- Closes the first stage of an oil-sealed vane pump, carries its rotor's front end and keeps the surrounding oil bath from stage and room.
- Datum: shaft axis, x towards inlet, y up.
- Block in front: 60 mm bore through a 14 mm wall, O-ring sealed face, air beyond.
- Rotor: 24.96 mm journal, relieved for its first 2 mm, 396 N, 1,440 rpm. Coupling hub starts 44 mm from the rotor's face.
- Lip seals: 25×47×7 and 25×35×7.
- Stator behind: 104 mm bore centred at (0,−8); rotor gap only 0.04 mm at the top. 6 mm dowels at (10,−68), (−36,54).
- Passages: inlet 20 mm (38,44); ballast 8 mm (−45,40); pressure oil from behind 4 mm (−6,−68).
- M8 tie bolts: (±49,66), (±40,−60).
- Oil box inside: x ±65, y −81 to 100; oil level at least y=69.
- 12 to 80 °C; 2,400 yearly.

Rotor and stator meet with 0.04 mm between them, and this plate sets where both stand. Bearing, seal seats, spigot and dowel holes are therefore cut in one set-up, with the dowel holes within 0.02 mm of the bearing.

I sand-cast it in iron, which serves directly as the plain bearing, and grind the face that the rotor runs against. The bearing is 20 mm long, of which the journal fills 18 mm: 396 N / (25 × 18) ≈ 0.9 MPa. Pressure oil reaches it from below through a plugged drilling.

The flange is 14 mm thick. A 24 mm spigot gives room for the bearing's front part and both seals. The seals face each other across a 4 mm room that the bath floods through a feed and a vent. The outer one keeps oil from the coupling, the inner one keeps it from the bearing and stage.

The spigot is 59.92 mm across, with a 2 mm lead so that it enters the block easily.

CAD program (CadQuery, mm):

```python
"""Front plate."""

from math import radians, tan
import cadquery as cq

SIDES, DRILL_POINT, LEAD_SLOPE = (1, -1), 0.3, tan(radians(30))


def pairs(*places):
    """Each place and its mirror image across the pump's middle."""
    return [(s * x, *rest) for x, *rest in places for s in SIDES]


BEARING_D = 25
FRONT_L = 14
SPIGOT_D = 60
SPIGOT_PLAY = 0.08
SPIGOT_L = 24
SPIGOT_LEAD = 2
SEAL_D, INNER_SEAL_D, SEAL_L, SEAL_ROOM, FLOOD_R = 47, 35, 7, 4, 20.5
STACK_X, STACK_TOP, STACK_BOTTOM, STACK_SADDLE = 59, 76, -76, 65
STACK_OUTLINE = [(18, STACK_BOTTOM), (25, -70), (50, -70), (50, -47), (STACK_X, -25), (STACK_X, 7), (56, 17), (56, 47), (STACK_X, 56), (STACK_X, STACK_TOP), (39, STACK_TOP), (37, STACK_SADDLE)]
TIE_BOLTS = pairs((49, 66), (40, -60))
DOWELS = [(10, -68), (-36, 54)]
DOWEL_D = 6
INTAKE = (38, 44)
INTAKE_D = 20
DISTRIBUTOR = (-6, -68)
BALLAST = (-45, 40)
FRONT_FEED_Z = 5.5


def half_section(profile):
    """A round piece, from the (radius, height) corners of its half section."""
    return cq.Workplane("XZ").polyline(profile).close().revolve(360, (0, 0, 0), (0, 1, 0))


def symmetric(right):
    return cq.Wire.makePolygon([*right, *[(-x, y) for x, y in right[::-1]]], close=True)


def stack_casting(length):
    """The outline that stators and plates share, drafted from a parting at half their length."""
    inner = cq.selectors.BoxSelector((-45, -100, -1), (45, 100, 1))
    outer = cq.selectors.BoxSelector((45, -100, -1), (100, 100, 1)) + cq.selectors.BoxSelector((-100, -100, -1), (-45, 100, 1))
    outline = (
        cq.Sketch()
        .face(symmetric(STACK_OUTLINE))
        .vertices(inner).fillet(4).reset()
        .vertices(outer).fillet(9).reset()
    )
    return (
        cq.Workplane("XY", origin=(0, 0, length / 2))
        .placeSketch(outline)
        .extrude(length / 2, taper=1)
        .mirror("XY", (0, 0, length / 2), union=True)
    )


SEAL_FLOOR = SEAL_L + SEAL_ROOM - SPIGOT_L

# The spigot is rooted in the middle of the plate
r = (SPIGOT_D - SPIGOT_PLAY) / 2
spigot = half_section([(0, FRONT_L / 2), (r, FRONT_L / 2), (r, SPIGOT_LEAD - SPIGOT_L), (r - LEAD_SLOPE * SPIGOT_LEAD, -SPIGOT_L), (0, -SPIGOT_L)])

# Seat of the outer seal, oil room between the seals, seat of the inner seal, plain bearing
bore = half_section([
    (0, -SPIGOT_L),
    (SEAL_D / 2 + LEAD_SLOPE, -SPIGOT_L),
    (SEAL_D / 2, 1 - SPIGOT_L),
    (SEAL_D / 2, SEAL_L - SPIGOT_L),
    (SEAL_D / 2 - 1, SEAL_L - SPIGOT_L),
    (SEAL_D / 2 - 1, SEAL_FLOOR),
    (INNER_SEAL_D / 2 + LEAD_SLOPE, SEAL_FLOOR),
    (INNER_SEAL_D / 2, SEAL_FLOOR + 1),
    (INNER_SEAL_D / 2, SEAL_FLOOR + SEAL_L),
    (BEARING_D / 2, SEAL_FLOOR + SEAL_L),
    (BEARING_D / 2, FRONT_L),
    (0, FRONT_L),
])

# Feed and vent of the oil room
risers = (
    cq.Workplane("XY", origin=(0, 0, SEAL_FLOOR))
    .pushPoints([(FLOOD_R, 0), (0, FLOOD_R)])
    .circle(3 / 2)
    .extrude(FRONT_L / 2 - SEAL_FLOOR)
)

# Feed from the bath
end = FLOOD_R - 1
feed = (
    cq.Workplane("XY", origin=(0, 0, FRONT_L / 2))
    .polyline([(STACK_X, 0), (STACK_X, 5 / 2), (end, 5 / 2), (end - DRILL_POINT * 5, 0)])
    .close()
    .revolve(360, (0, 0, 0), (1, 0, 0))
)

# Vent to the bath
vent = (
    cq.Workplane("XY", origin=(0, 0, FRONT_L / 2))
    .polyline([(0, STACK_SADDLE), (5 / 2, STACK_SADDLE), (5 / 2, end), (0, end - DRILL_POINT * 5)])
    .close()
    .revolve(360, (0, 0, 0), (0, 1, 0))
)

back = cq.Workplane("XY", origin=(0, 0, FRONT_L))
bottom = cq.Workplane("XZ", origin=(0, STACK_BOTTOM, 0))

result = (
    stack_casting(FRONT_L)
    .union(spigot)
    .cut(bore)
    # Tie bolts
    .copyWorkplane(back).pushPoints(TIE_BOLTS).hole(9)
    # Inlet passage
    .copyWorkplane(back).pushPoints([INTAKE]).hole(INTAKE_D)
    # Ballast passage
    .copyWorkplane(back).pushPoints([BALLAST]).hole(8)
    # Oil gallery
    .copyWorkplane(back).pushPoints([DISTRIBUTOR]).hole(4, FRONT_L - FRONT_FEED_Z)
    # Dowels
    .copyWorkplane(back).pushPoints(DOWELS).hole(DOWEL_D)
    .cut(risers)
    .cut(feed)
    .cut(vent)
    # Oil way from the gallery up to the bearing's unloaded side; its mouth is plugged
    .copyWorkplane(bottom).pushPoints([(DISTRIBUTOR[0], FRONT_FEED_Z)]).cboreHole(5, 6, 7, -STACK_BOTTOM - 9)
)
```
